- Carries a small servo motor in a robot's wrist and lets its toothed belt be tensioned.
- Datum: the motor's axis at its nominal place, x towards the driven pulley.
- Motor: 40 mm square flange 5 mm thick, 30 mm spigot 2.5 mm high, four M4 × 10 screws on 46 mm, put in from the motor's side.
- Seat: M4 threads at (22, ±31) and (−31, 0), round a window from x = −24 to 33 and 48 mm wide.
- The plate lies in a tray 85 mm wide that ends in a 42.5 mm radius centred at x = −3.
- The pulley's hub starts 9 mm above the seat.
- Travel: 4 mm forward to slip the belt on, 2 mm back to tighten it.
- Peak belt pull 60 N.
- Two per robot, 300 a year.

The motor's screws come from below, so the plate must hold their threads. They reach 10 − 5 = 5 mm past the motor's flange, which sets the thickness at 5 mm and suits laser-cut S235, zinc plated. The 30 mm bore is finished in the same set-up as the four threads, so the motor sits square and centred.

Three slots, 4.5 mm wide, give the 4 mm forward and 2 mm back. Three screws spread round the window hold the plate down on all sides, and a 60 N belt pull is easily held by their friction.

The outline is 78 mm wide at the front and tapers to 16 mm at the rear. A square rear corner would hit the round end of the tray. With washers and screw heads in place, the middle stays free for the pulley's hub.

The part in build123d (millimetres):

```python
"""Motor plate."""

import math
from collections import namedtuple
from build123d import *

STOCK = 3  # machining stock on castings
PITCH = {3: 0.5, 4: 0.7, 5: 0.8, 6: 1, 8: 1.25, 10: 1.5, 12: 1.75, 16: 2, 32: 1.5}  # M32: EN 60423 gland thread
TAP_DRILL = {3: 2.5, 4: 3.3, 5: 4.2, 6: 5, 8: 6.8, 10: 8.5, 12: 10.2, 32: 30.5}
CLEAR = {3: 3.4, 4: 4.5, 5: 5.5, 6: 6.6, 8: 9, 10: 11, 12: 13.5, 16: 18}
DRILL_POINT = 140
Holes = namedtuple("Holes", "plane points d depth kind sink sunk fine cone", defaults=("drill", 0, 0, 0, 0))  # drill, tap or ream; counterbore; a fine pitch; countersink
Bore = namedtuple("Bore", "plane steps cored", defaults=(0,))  # steps: (diameter, depth, lead-in); cored: the hole as cast
Facing = namedtuple("Facing", "plane length width stock", defaults=(STOCK,))
RingFace = namedtuple("RingFace", "plane outer inner")
Pocket = namedtuple("Pocket", "plane length width radius depth")
Motor = namedtuple("Motor", "side flange spigot spigot_h pcd screw stator brake length cap shaft shaft_l shoulder")
WAYS = {"+X": (1, 0, 0), "-X": (-1, 0, 0), "+Y": (0, 1, 0), "-Y": (0, -1, 0), "+Z": (0, 0, 1), "-Z": (0, 0, -1)}


def on(way, x=0, y=0, z=0):
    """The plane through a point that looks one way."""
    return Plane((x, y, z), x_dir=(0, 1, 0) if "X" in way else (1, 0, 0), z_dir=WAYS[way])


def polar(radius, angle):
    return radius * math.cos(math.radians(angle)), radius * math.sin(math.radians(angle))


def circle(count, pcd, first=0):
    return [polar(pcd / 2, first + 360 * k / count) for k in range(count)]


MOTOR_40 = Motor(40, 5, 30, 2.5, 46, 4, 55, 85, 104, 38, 8, 25, 4)  # 100 W, J5 and J6


def motor_points(motor):
    return circle(4, motor.pcd, 45)


MOTOR_PLATE_T, PLATE_POINTS, PLATE_SLOT = 5, [(22, 31), (22, -31), (-31, 0)], (4, 2)  # the slots' play forward and back
MOTOR_PLATE_CUTS = [Bore(on("+Z", z=MOTOR_PLATE_T), [(MOTOR_40.spigot, MOTOR_PLATE_T + 0.5, 0.3)], 28), Holes(on("+Z", z=MOTOR_PLATE_T), motor_points(MOTOR_40), 4, MOTOR_PLATE_T + 1.5, "tap")]


def spun(points, plane=Plane.XY, radius=0):
    """The solid of revolution through (diameter, z) points; radius rounds the corners off the axis."""
    with BuildPart() as part:
        with BuildSketch(Plane.XZ) as half:
            Polygon(*[(d / 2, z) for d, z in points], align=None)
            if radius:
                fillet(half.vertices().filter_by(lambda v: v.X > 1e-6), radius)
        revolve(axis=Axis.Z)
    return plane.location * part.part


def rounded_box(length, width, radius, start, end, plane=Plane.XY):
    with BuildPart() as part:
        with BuildSketch(Plane.XY.offset(start)):
            if radius >= width / 2:
                SlotOverall(length, width)
            else:
                RectangleRounded(length, width, radius)
        extrude(amount=end - start)
    return plane.location * part.part


def outline(points, radius=0):
    with BuildSketch() as sketch:
        Polygon(*points, align=None)
        if radius:
            fillet(sketch.vertices(), radius)
    face = sketch.face()
    return face if face.normal_at().Z > 0 else -face


def oblong(x0, x1, y0, y1, radius=0):
    return outline([(x0, y0), (x1, y0), (x1, y1), (x0, y1)], radius)


def prism(face, start, end, plane=Plane.XY):
    return plane.offset(start).location * Solid.extrude(face, (0, 0, end - start))


def thread_pitch(holes):
    return holes.fine or PITCH.get(holes.d, 0)


def drilled_depth(holes):
    """How deep the drill's full diameter goes."""
    return holes.depth + {"drill": 0, "tap": 2.5 * thread_pitch(holes), "ream": 1}[holes.kind]


def drill_size(holes):
    return {"drill": holes.d, "tap": holes.d - holes.fine if holes.fine else TAP_DRILL.get(holes.d), "ream": round(holes.d - 0.2, 1)}[holes.kind]


def cutters(feature):
    """The room that a machined feature takes out."""
    plane, over = feature.plane, STOCK + 2
    if isinstance(feature, Holes):
        d, depth = drill_size(feature), drilled_depth(feature)
        points = [(0, over), (feature.sink, over), (feature.sink, -feature.sunk), (feature.d, -feature.sunk)] if feature.sink else [(0, 1), (feature.d, 1)]
        if feature.cone:
            points = [(0, 1), (feature.cone + 2, 1), (feature.d, (feature.d - feature.cone) / 2)]
        if feature.kind != "drill":
            points += [(feature.d, -feature.depth), (d, -feature.depth)]
        hole = spun(points + [(d, -depth), (0, -depth - d / 2 / math.tan(math.radians(DRILL_POINT / 2)))])
        return [plane.location * Pos(*at) * hole for at in feature.points]
    if isinstance(feature, Bore):
        points, top = [(0, 1)], 0
        for d, depth, lead in feature.steps:
            points += [(d + 2 * lead, 1)] * (top == 0) + [(d + 2 * lead, -top)] * bool(top or lead) + [(d, -top - lead)] * bool(lead) + [(d, -depth)]
            top = depth
        return [spun(points + [(0, -top)], plane)]
    if isinstance(feature, Facing):
        return [prism(oblong(-feature.length / 2, feature.length / 2, -feature.width / 2, feature.width / 2), 0, over + 2, plane)]
    if isinstance(feature, RingFace):
        return [spun([(feature.inner, 0), (feature.outer, 0), (feature.outer, over + 2), (feature.inner, over + 2)], plane)]
    if isinstance(feature, Pocket):
        return [rounded_box(feature.length, feature.width, feature.radius, -feature.depth, 2, plane)]
    with BuildPart() as groove:
        with BuildSketch(Plane.XY.offset(-feature.depth)):
            SlotArc(Edge.make_circle(feature.radius, start_angle=feature.start, end_angle=feature.end), feature.width)
        extrude(amount=feature.depth + 1)
    return [plane.location * groove.part]


def machine(*lists):
    """Takes the features out of the part that is being built."""
    for features in lists:
        for feature in features:
            add(cutters(feature), mode=Mode.SUBTRACT)


def motor_plate_outline():
    """The slots let the motor slide back to tension its belt."""
    with BuildSketch() as sketch:
        add(outline([(33, -39), (33, 39), (10, 39), (-22, 25), (-42, 8), (-42, -8), (-22, -25), (10, -39)], 6))
        Circle(MOTOR_PLATE_CUTS[0].cored / 2, mode=Mode.SUBTRACT)
        with Locations(PLATE_POINTS), Locations(((PLATE_SLOT[1] - PLATE_SLOT[0]) / 2, 0)):
            SlotCenterToCenter(sum(PLATE_SLOT), CLEAR[4], mode=Mode.SUBTRACT)
    return sketch.face()


with BuildPart() as part:
    extrude(motor_plate_outline(), amount=MOTOR_PLATE_T)
    machine(MOTOR_PLATE_CUTS)

result = part.part
```
